Behind a drone's body sits a pusher motor on a round plate, and the gap from body to propeller needs a cover. The cover must also let out the cooling air that the propeller draws through the body.

Datum: the motor's mounting face on its axis, aft positive.
- Mounting plate: 84.8 mm across, from −6 to 0, with four M3 threads in its rim at −3, at 45° to the vertical. Air passes it through four 17 mm holes.
- Motor: 50 mm across, turning, back to 56.
- Propeller hub: begins at 64 and turns.
- Body's tail: open, at least 89 mm wide inside, ending between −93 and −87. The cover has to reach into it.
- A tube of 68 mm diameter lies inside, ahead of the plate.

The cover slides on from behind before the propeller is fitted, and comes off for motor service. It meets sun, rain and a warm motor. 150 a year.

Only air presses on this part, so a plain tube with a thin wall will do: 88 mm outside and 1.4 mm thick. That leaves 0.2 mm round the mounting plate, which centres it, and at least 0.5 mm a side at the tightest place inside the body's tail.

It runs from −98 to 58. The front end lies at least 5 mm inside the tail, so no gap shows, and the rear end stays 6 mm clear of the hub.

The rear edge turns inward with a radius and leaves an opening of 69 mm. Round the 50 mm motor that is about 1,780 mm² for the air, nearly twice the 908 mm² of the plate's four holes, so the cowl doesn't choke the flow.

I print it in ASA, standing on its front edge. The inward turn comes last and is gentle enough to need no support. Four 3.4 mm holes take the screws, and it is painted.

The model, in build123d:

```python
"""Cowl. The propeller draws the pod's cooling air out through its open end."""

import math
from build123d import *

QUARTERS = (45, 135, 225, 315)
MOTOR_PLATE_T = 6
COWL_R, COWL_WALL, COWL_Z, COWL_ROUND = 44, 1.4, (-98, 58), 11
CLEAR = {2: 2.4, 2.5: 2.9, 3: 3.4, 4: 4.5}


def sin(angle):
    return math.sin(math.radians(angle))


def cos(angle):
    return math.cos(math.radians(angle))


def way(point, direction):
    """A place whose z points along a direction."""
    return Plane(point, z_dir=direction).location


def radial(radius, angle, z):
    return way((radius * cos(angle), radius * sin(angle), z), (cos(angle), sin(angle), 0))


def rod(diameter, z0, z1):
    return Solid.make_cylinder(diameter / 2, z1 - z0, Plane((0, 0, z0)))


COWL_SEATS = [radial(COWL_R, angle, -MOTOR_PLATE_T / 2) for angle in QUARTERS]

(front, rear), middle = COWL_Z, COWL_R - COWL_WALL / 2
with BuildPart() as cowl:
    with BuildSketch(Plane.XZ):
        with BuildLine():
            FilletPolyline((middle, front), (middle, rear - 8), (COWL_R - 9, rear - 0.5), radius=COWL_ROUND)
        trace(line_width=COWL_WALL)
    revolve()
    add([seat * rod(CLEAR[3], -3, 1) for seat in COWL_SEATS], mode=Mode.SUBTRACT)

result = cowl.part
```
